This part turns on a welding arm's base and carries its shoulder; heights count from the arm's foot, other distances from the upright axis. At 216 mm it sits on a reducer (205 mm pilot, twelve M10 on 228 mm), above which it holds a 110 mm bearing at 272 mm and a 95 mm seal at 288 mm round a 75 mm cable tube; that drive's motor (110 mm pilot, four M8 on 145 mm) stands at 312 mm, 108 mm behind, and the shoulder axis lies 150 mm forward at 545 mm, with its reducer (179 mm pilot, twelve M8 on 194 mm) seated 66 mm to the right and a like motor 6 mm to the right, its shaft pointing right. Two brackets stand on the 312 mm deck: one for the wire spool (two M8, 55 and 105 mm behind, 108 mm to the left) and one for the hoses (two M8, 62 mm behind, 112 and 146 mm to the right). Shoulder torque peaks at 2.5 kN m, and a 63 mm buffer at radius 203 mm, its top at 218 mm, must stop 2.4 kN m of turning; 150 a year, in welding dust.

Two drives at right angles need one stiff body with true bores. At 150 a year a cored sand casting gives that, milled from four sides.

- **Material:** the turret's weight doesn't load the shoulder drive, so it can be iron. Ductile iron is over twice as stiff as aluminium and stands the blow of the end stop.
- **Form:** a low drum covers the gears of the upright axis. From its front rises a closed neck, with walls of 13 to 15 mm at mid-height, save the front one, which is about 10 mm there and thins to about 7 mm at 396 mm, into a 232 mm barrel round the shoulder reducer. The neck is hollow, and a 70 mm opening in its rear holds its core in the mould and lets the sand out. The leads pass round the neck outside.
- **Stop:** a lug under the 450 mm disc reaches down to 200 mm, so it overlaps the buffer by 18 mm. 2.4 kN m at 203 mm is 11.8 kN. With 15 mm of lever on a 48 × 28 mm root, that gives 28 MPa.
- **Grease:** both gear rooms have threaded ports, and O-ring seats close the reducers' pilots.

CAD program (FreeCAD, mm):

```python
"""Turret."""

import math
import FreeCAD as App
import Part
from FreeCAD import Vector

J2_X, J2_Z = 150, 545
STOCK = 3  # machining stock on castings
DRAFT = 1.5
ROOF_ANGLE = 1.1
ROOF = math.tan(math.radians(ROOF_ANGLE))
SLIP = 0.02  # a bearing's outer ring has this play (H7), where the bearing comes in on its shaft
LEAD_IN = 0.5
PORT_THREAD = 12
PITCH = {3: 0.5, 4: 0.7, 5: 0.8, 6: 1, 8: 1.25, 10: 1.5, 12: 1.75, 16: 2, 20: 2.5}
CLEAR = {3: 3.4, 4: 4.5, 5: 5.5, 6: 6.6, 8: 9, 10: 11, 12: 13.5, 16: 18, 20: 22}  # ISO 273


class M130:
    pilot, circle = 110, 145


class RV100C:
    pilot, seat, case_circle, case_n = 205, 62, 228, 12


class RV100N:
    flange, pilot, seat, case_circle, case_n = 208, 179, 50, 194, 12


ZERO_PIN, ZERO_DEPTH = 4, 5  # at an axis' zero a pin gauge enters a hole in each of its two links
CORD, CORD_SEAT = 2, 1.6  # O-rings at the pilots, and the depth of their seats
J1_OUT_Z = 154
J1_CASE_Z = J1_OUT_Z + RV100C.seat
J1_ZERO, J1_ZERO_PIN = (208, 160), 6  # radius and angle
STOP_LUG = (176, 224, 200, 28)
DECK_Z, DISC_R, DRUM_R, DRUM_TOP, MOTOR_DECK = 222, 225, 182, 320, 312
DISC_HOLES = [(0, 208), (-180, 104), (-180, -104), (0, -208)]  # for the transport lock
J2_R = 116
J2_FACE = -88
# rows: z, x0, x1, y0, y1, n, mid
NECK_ROWS = [(232, 10, 200, -84, 152, (2.4, 3), 0), (325, 42, 206, -82, 136, (2.4, 3), 0), (430, 38, 240, -82, 108, (2.4, 3.5), 0), (530, 28, 272, -82, 80, (2.4, 3.5), 0), (J2_Z + J2_R + 6, 28, 272, -82, 76, (2.4, 3.5), 0)]
NECK_ROOM = [(300, 62, 188, -68, 122, (2.4, 3), 0), (360, 54, 202, -69, 114, (2.4, 3), 0), (432, 54, 224, -69, 93, (2.4, 3.5), 0)]
J1_MODULE, J1_PINION, J1_WHEEL = 2, 24, 84
J1_MOTOR_X = -J1_MODULE * (J1_PINION + J1_WHEEL) / 2
J1_BEARING_Z = 272
J1_SEAL_Z = 288
J1_BEARING = (85, 110, 13)
J2_OUT_Y = -116
J2_MOTOR_Y = -6
J1_GREASE = [(-68, -80), (-108, 76)]
J2_GREASE = [(0, -78), (78, 0)]
LIFTING_EYE, NECK_PLUG = (95, -122, 332), (209, -10, 340)
HOSE_SCREWS = [(-62, -112), (-62, -146)]
SPOOL_SCREWS = [(-105, 108), (-55, 108)]


def spline(points, start, end):
    """A cubic spline through points at the parameters 0, 1, 2 ..., with these derivatives at its ends."""
    first, final = points[0] + start * (1 / 3), points[-1] - end * (1 / 3)
    count = len(points) - 2
    diagonal = [3.5] + [4.0] * (count - 2) + [3.5]
    right = [p * 6 for p in points[1:-1]]
    right[0] = right[0] - first * 1.5
    right[-1] = right[-1] - final * 1.5
    for k in range(1, count):
        right[k] = right[k] - right[k - 1] * (1 / diagonal[k - 1])
        diagonal[k] -= 1 / diagonal[k - 1]
    inner = [right[-1] * (1 / diagonal[-1])]
    for k in range(count - 2, -1, -1):
        inner.append((right[k] - inner[-1]) * (1 / diagonal[k]))
    curve = Part.BSplineCurve()
    curve.buildFromPolesMultsKnots([points[0], first, *inner[::-1], final, points[-1]], [4] + [1] * count + [4], [float(k) for k in range(count + 2)], False, 3)
    return curve.toShape()


def section(z, x0, x1, y0, y1, n, mid, slope):
    """The outline across Z at z: x0 to x1 wide at y = mid, y0 to y1 high. n: 2 an ellipse, 3 full, 6 nearly square, as (above, below). Both halves lean in from mid by slope, the draft."""
    x, half, edges = (x0 + x1) / 2, (x1 - x0) / 2, []
    for high, power in zip((y1 - mid, y0 - mid), n):
        lean = min(slope * abs(high), 0.6 * half)
        turns = [k * math.pi / 400 for k in range(401)]
        rise = [abs(math.sin(t)) ** (2 / power) if 0 < k < 400 else 0 for k, t in enumerate(turns)]
        fine = [Vector(x + (half - lean * r) * math.copysign(abs(math.cos(t)) ** (2 / power), math.cos(t)), mid + high * r, z) for t, r in zip(turns, rise)]
        run = [0.0]
        for a, b in zip(fine, fine[1:]):
            run.append(run[-1] + (b - a).Length)
        points, i = [fine[0]], 0
        for k in range(1, 12):
            s = run[-1] * k / 12
            while run[i + 1] <= s:
                i += 1
            points.append(fine[i] + (fine[i + 1] - fine[i]) * ((s - run[i]) / (run[i + 1] - run[i])))
        points.append(fine[-1])
        ways = [Vector(-lean, way * high, 0).normalize() * (run[-1] / 12) for way in (1, -1)]
        edges.append(spline(points, *ways))
    return Part.Wire(edges)


def rounded(s, depth, how):
    """Rows that close the end s over depth: a "dome", or "flat" with an edge of that radius."""
    z, x0, x1, y0, y1, n, mid = s
    x, out = (x0 + x1) / 2, []
    for f in (0.12, 0.2, 0.3, 0.4, 0.5, 0.6, 0.7, 0.8, 0.87, 0.93, 0.97, 0.99, 1):
        size = f if how == "dome" else 1
        edge = abs(depth) * (1 - f) if how == "flat" else 0
        out.append((z + depth * (1 - math.sqrt(1 - f * f)), x + (x0 - x) * size + edge, x + (x1 - x) * size - edge, mid + (y0 - mid) * size + edge, mid + (y1 - mid) * size - edge, n, mid))
    return out


def even(rows):
    """Rows at even steps, on curves that pass through the given ones and never overshoot them: a loft through uneven sections bulges."""
    flat = [(*r[:5], *r[5], r[6]) for r in rows]
    steps = [math.hypot(b[0] - a[0], max(abs(v - u) for u, v in zip(a[1:5], b[1:5]))) for a, b in zip(flat, flat[1:])]
    rates = [[(v - u) / h for u, v in zip(a, b)] for a, b, h in zip(flat, flat[1:], steps)]
    slopes = [rates[0], *([2 * p * q / (p + q) if p * q > 0 else 0 for p, q in zip(a, b)] for a, b in zip(rates, rates[1:])), rates[-1]]
    out, count = [], min(max(round(sum(steps) / 15), 20), 40)
    for i in range(count):
        s, k = i * sum(steps) / (count - 1), 0
        while k < len(steps) - 1 and s > steps[k]:
            s, k = s - steps[k], k + 1
        t, h = s / steps[k], steps[k]
        r = [(1 + 2 * t) * (1 - t) ** 2 * a + t * (1 - t) ** 2 * h * p + t * t * (3 - 2 * t) * b + t * t * (t - 1) * h * q for a, b, p, q in zip(flat[k], flat[k + 1], slopes[k], slopes[k + 1])]
        out.append((*r[:5], (r[5], r[6]), r[7]))
    return out


def laid(rows, start, end):
    for way, how in ((1, start), (-1, end)):
        if how:
            first, rest = (rows[0], rows[1:]) if way > 0 else (rows[-1], rows[-2::-1])
            rows = (rounded(first, way * how[0], how[1]) + rest)[::way]
    return even(rows)


def body(rows, start=None, end=None):
    """A smooth solid along Z through rows (z, x0, x1, y0, y1, n, mid).
    start, end: (depth, "dome" or "flat") closes that end inside the first or last z, round or with an edge radius, and the next row lies further in than depth; None cuts it square."""
    rows = laid(rows, start, end)
    near = [(rows[max(k - 1, 0)], rows[min(k + 1, len(rows) - 1)]) for k in range(len(rows))]
    steep = [min(math.hypot(1, max(abs(b[1] - a[1]), abs(b[2] - a[2])) / (b[0] - a[0])), 4) for a, b in near]
    return Part.makeLoft([section(*r, math.tan(math.radians(DRAFT)) * s) for r, s in zip(rows, steep)], True, False, False, 8)


def face(way, x=0, y=0, z=0):
    """A work plane at a point, whose normal points out of the piece. Its u and v run along x, y on a z face, x, z on a y face and y, z on an x face; v is reversed on "-z" and "+y", u on "-x"."""
    axis, angle = {"+z": ((1, 0, 0), 0), "-z": ((1, 0, 0), 180), "-y": ((1, 0, 0), 90), "+y": ((1, 0, 0), -90), "+x": ((1, 1, 1), 120), "-x": ((1, -1, -1), 120)}[way]
    return App.Placement(Vector(x, y, z), App.Rotation(Vector(*axis), angle))


def shifted(plane, p):
    return plane * App.Placement(Vector(p[0], p[1], 0), App.Rotation())


def polar(r, angle):
    return r * math.cos(math.radians(angle)), r * math.sin(math.radians(angle))


def ring(d, count, first=0):
    return [polar(d / 2, first + 360 * k / count) for k in range(count)]


def spun(profile, plane=App.Placement()):
    """A body of revolution about the plane's normal, from (radius, height) corners."""
    wire = Part.makePolygon([Vector(r, 0, z) for r, z in profile + profile[:1]])
    solid = Part.Face(wire).revolve(Vector(0, 0, 0), Vector(0, 0, 1), 360)
    solid.Placement = plane
    return solid


def rod(d, z0, z1, plane, at=(0, 0)):
    solid = Part.makeCylinder(d / 2, abs(z1 - z0), Vector(0, 0, min(z0, z1)))
    solid.Placement = shifted(plane, at) * solid.Placement
    return solid


def block(x0, x1, y0, y1, z0, z1):
    return Part.makeBox(x1 - x0, y1 - y0, z1 - z0, Vector(x0, y0, z0))


def outline(points, z):
    """A wire at height z through corners (u, v) or (u, v, radius)."""
    corners = []
    for a, p, b in zip(points[-1:] + points[:-1], points, points[1:] + points[:1]):
        corner = Vector(p[0], p[1], z)
        radius = p[2] if len(p) > 2 else 0
        if radius:
            back = (Vector(a[0], a[1], z) - corner).normalize()
            on = (Vector(b[0], b[1], z) - corner).normalize()
            half = back.getAngle(on) / 2
            reach = radius / math.tan(half)
            middle = corner + (back + on).normalize() * (radius / math.sin(half) - radius)
            corners.append((corner + back * reach, middle, corner + on * reach))
        else:
            corners.append((corner, None, corner))
    edges = []
    for last, (enter, middle, leave) in zip(corners[-1:] + corners[:-1], corners):
        edges.append(Part.LineSegment(last[2], enter).toShape())
        if middle is not None:
            edges.append(Part.Arc(enter, middle, leave).toShape())
    return Part.Wire(edges)


def prism(points, z0, z1, plane):
    solid = Part.Face(outline(points, z0)).extrude(Vector(0, 0, z1 - z0))
    solid.Placement = plane
    return solid


def inset(points, by):
    """The same corners, with every side moved inward."""
    turn = math.copysign(1, sum(a[0] * b[1] - b[0] * a[1] for a, b in zip(points, points[1:] + points[:1])))
    moved = []
    for a, p, b in zip(points[-1:] + points[:-1], points, points[1:] + points[:1]):
        s, t = Vector(p[0] - a[0], p[1] - a[1], 0).normalize(), Vector(b[0] - p[0], b[1] - p[1], 0).normalize()
        way = Vector(-s.y - t.y, s.x + t.x, 0) * (turn * by / (1 + s.dot(t)))
        moved.append((p[0] + way.x, p[1] + way.y, max(p[2] - by * math.copysign(1, turn * s.cross(t).z), 1) if len(p) > 2 and p[2] else 0))
    return moved


def tapered(points, levels, plane):
    """A drafted body: the outline at each (height, inset)."""
    solid = Part.makeLoft([outline(inset(points, by), z) for z, by in levels], True, True)
    solid.Placement = plane
    return solid


def union(*solids):
    return solids[0].fuse(list(solids[1:])).removeSplitter()


def faced(plane, size, over=2 * STOCK):
    """Mills a flat: a disc of that diameter, or (u0, u1, v0, v1)."""
    if isinstance(size, tuple):
        solid = block(*size, 0, over)
        solid.Placement = plane * solid.Placement
        return [solid]
    return [rod(size, 0, over, plane)]


def bored(plane, steps, over=2 * STOCK):
    """A stepped bore from (diameter, depth) rows; a third word, "fit", gives that step a lead-in."""
    profile, top = [(0, over)], 0
    for d, depth, *fit in steps:
        r = d / 2
        if fit:
            profile.append((r + LEAD_IN, -top if top else over))
            if not top:
                profile.append((r + LEAD_IN, 0))
            profile.append((r, -top - LEAD_IN))
        else:
            profile.append((r, -top if top else over))
        profile.append((r, -depth))
        top = depth
    return [spun(profile + [(0, -top)], plane)]


def drilled(plane, points, d, depth):
    """Through holes; depth is the wall that they pass."""
    return [rod(d, 0, -depth, plane, p) for p in points]


def reamed(plane, points, d, depth):
    return [rod(d, 0, -depth, plane, p) for p in points]


def pinned(plane, points, d, depth):
    """Blind reamed holes, with the drill's run-on under them."""
    core, end = d / 2 - 0.1, -depth - 1.5
    return [spun([(0, 2), (d / 2, 2), (d / 2, end + 0.5), (core, end + 0.5), (core, end), (0, end - 0.6 * core)], shifted(plane, p)) for p in points]


def tapped(plane, points, m, depth, through=False):
    """Threads at their major diameter; a blind one has two pitches of tap drill under it."""
    core, end = round(m - PITCH[m] + 0.01, 1) / 2, -depth - 2 * PITCH[m]
    profile = [(0, 0), (m / 2, 0), (m / 2, -depth)] + ([(0, -depth)] if through else [(core, -depth), (core, end), (0, end - 0.6 * core)])
    return [spun(profile, shifted(plane, p)) for p in points]


def port(plane, points, wall):
    """An M6 grease port."""
    return [spun([(0, 0), (3, 0), (3, -PORT_THREAD), (2.5, -PORT_THREAD), (2.5, -wall), (0, -wall)], shifted(plane, p)) for p in points]


def case_holes(unit):
    return ring(unit.case_circle, unit.case_n, 180 / unit.case_n)


def zero_hole(plane):
    return pinned(plane, [(0, 0)], ZERO_PIN, ZERO_DEPTH)


def motor_holes(motor):
    return ring(motor.circle, 4, 45)


J1_SEAT = face("+z", J1_MOTOR_X, z=MOTOR_DECK)
J2_SEAT = face("+y", J2_X, J2_MOTOR_Y, J2_Z)
EYE_SEAT = App.Placement(Vector(*LIFTING_EYE), App.Rotation(Vector(1, 0, 0), ROOF_ANGLE))


def print_rod(d, z0, z1, plane):
    """A round core along the plane's normal; its ends are coned, so that its prints draw."""
    return spun([(0, z0 - d / 50), (d / 2, z0), (d / 2, z1), (0, z1 + d / 50)], plane)


def roof(plane, half):
    """What to take off a face that crosses the parting, so that its stock draws both ways along the plane's u."""
    low, reach = STOCK - 0.5, half + 6
    return prism([(-reach, low - 6 * ROOF), (0, low + half * ROOF), (reach, low - 6 * ROOF), (reach, 12), (-reach, 12)], -reach, reach, plane)


def turret_skin():
    drum = spun([(0, J1_CASE_Z - STOCK), (146, J1_CASE_Z - STOCK), (152, DECK_Z), (DISC_R - 3, DECK_Z + 2), (DISC_R, DECK_Z + 5), (DISC_R, DECK_Z + 13), (DISC_R - 3, DECK_Z + 16), (DRUM_R + 10, DECK_Z + 20),
                 (DRUM_R, DECK_Z + 28), (DRUM_R - 4, DRUM_TOP - 12), (DRUM_R - 17, DRUM_TOP), (0, DRUM_TOP)]).cut(roof(face("+x", z=MOTOR_DECK), DRUM_R))
    barrel = spun([(0, -10), (J2_R + 2, -10), (J2_R, -J2_FACE + STOCK), (0, -J2_FACE + STOCK)], face("-y", J2_X, 0, J2_Z))
    near, far, under, width = STOP_LUG
    lug = tapered([(near - 6, DECK_Z + 8), (near, under, 4), (far, under, 4), (far, DECK_Z + 8)], [(-width / 2, 0.5), (0, 0), (width / 2, 0.5)], face("-y"))
    pad = prism([(-30, -20, 8), (30, -20, 8), (33, 60), (-33, 60)], -26, 0, EYE_SEAT)
    return union(drum, body(NECK_ROWS, end=(J2_R + 6, "dome")), barrel, lug, pad)


def turret_cores():
    gears = spun([(0, 176), (99, 180), (99, 246.5), (142, 248), (152, 256), (152, 280), (144, J1_SEAL_Z), (70, J1_SEAL_Z), (66, J1_BEARING_Z), (49, J1_BEARING_Z), (49, J1_SEAL_Z - STOCK), (40, J1_SEAL_Z - STOCK), (40, 340), (0, 342)])
    gears = union(gears, spun([(0, -40), (34, -40), (34, -16), (M130.pilot / 2 - STOCK, -10), (M130.pilot / 2 - STOCK, 30), (0, 32)], J1_SEAT))
    neck = union(body(NECK_ROOM, start=(20, "flat"), end=(20, "flat")), print_rod(70, -90, 0, face("-x", 0, 0, 385)))
    shoulder = spun([(0, -130), (89, -130), (92, -105), (92, -J2_MOTOR_Y - STOCK), (23, -J2_MOTOR_Y - STOCK), (23, 36), (86, 36), (86, 69), (101, 69), (101, 95), (99, 125), (0, 125)], face("-y", J2_X, 0, J2_Z))
    return [gears, neck, shoulder]


under = face("-z", z=J1_CASE_Z)
deck = face("+z", z=MOTOR_DECK)
rim, seat = face("-y", J2_X, J2_FACE, J2_Z), J2_FACE - J2_OUT_Y - RV100N.seat

turret = turret_skin()
for tools in (
    turret_cores(),
    faced(under, 302, 8),
    bored(under, [(RV100C.pilot + 2.5 * CORD, CORD_SEAT), (RV100C.pilot, 32, "fit")]),
    tapped(under, case_holes(RV100C), 10, 21),
    bored(face("-z", z=J1_BEARING_Z), [(J1_BEARING[1] + SLIP, J1_BEARING[2], "fit"), (104, J1_SEAL_Z - J1_BEARING_Z), (95, J1_SEAL_Z - J1_BEARING_Z + 10, "fit")], 1),
    drilled(face("+z", z=DECK_Z + 19), DISC_HOLES, CLEAR[8], 19),
    reamed(face("+z", z=DECK_Z + 19), [polar(*J1_ZERO)], J1_ZERO_PIN, 19),
    tapped(EYE_SEAT, [(0, 0)], 12, 24),
    tapped(face("+x", *NECK_PLUG), [(0, 0)], 8, 18, through=True),
    faced(deck, (-DRUM_R - 2, -38, -DRUM_R, DRUM_R), 10),
    bored(J1_SEAT, [(M130.pilot + 2.5 * CORD, CORD_SEAT), (M130.pilot, 6, "fit")]),
    tapped(J1_SEAT, motor_holes(M130), 8, 15),
    tapped(deck, HOSE_SCREWS + SPOOL_SCREWS, 8, 14),
    port(deck, J1_GREASE, MOTOR_DECK - J1_SEAL_Z + 6),
    faced(rim, 2 * J2_R + 4),
    bored(rim, [(RV100N.flange + 2, -seat), (RV100N.pilot + 2.5 * CORD, CORD_SEAT - seat), (RV100N.pilot, 55, "fit")]),
    tapped(face("-y", J2_X, J2_OUT_Y + RV100N.seat, J2_Z), case_holes(RV100N), 8, 16),
    faced(J2_SEAT, 175),
    bored(J2_SEAT, [(M130.pilot, 6, "fit"), (55, 14, "fit")]),
    tapped(J2_SEAT, motor_holes(M130), 8, 15),
    port(J2_SEAT, J2_GREASE, 31),
    zero_hole(face("+z", J2_X, J2_FACE + 6, J2_Z + J2_R)),
):
    turret = turret.cut(tools)

result = turret.removeSplitter()
Part.show(result)
```
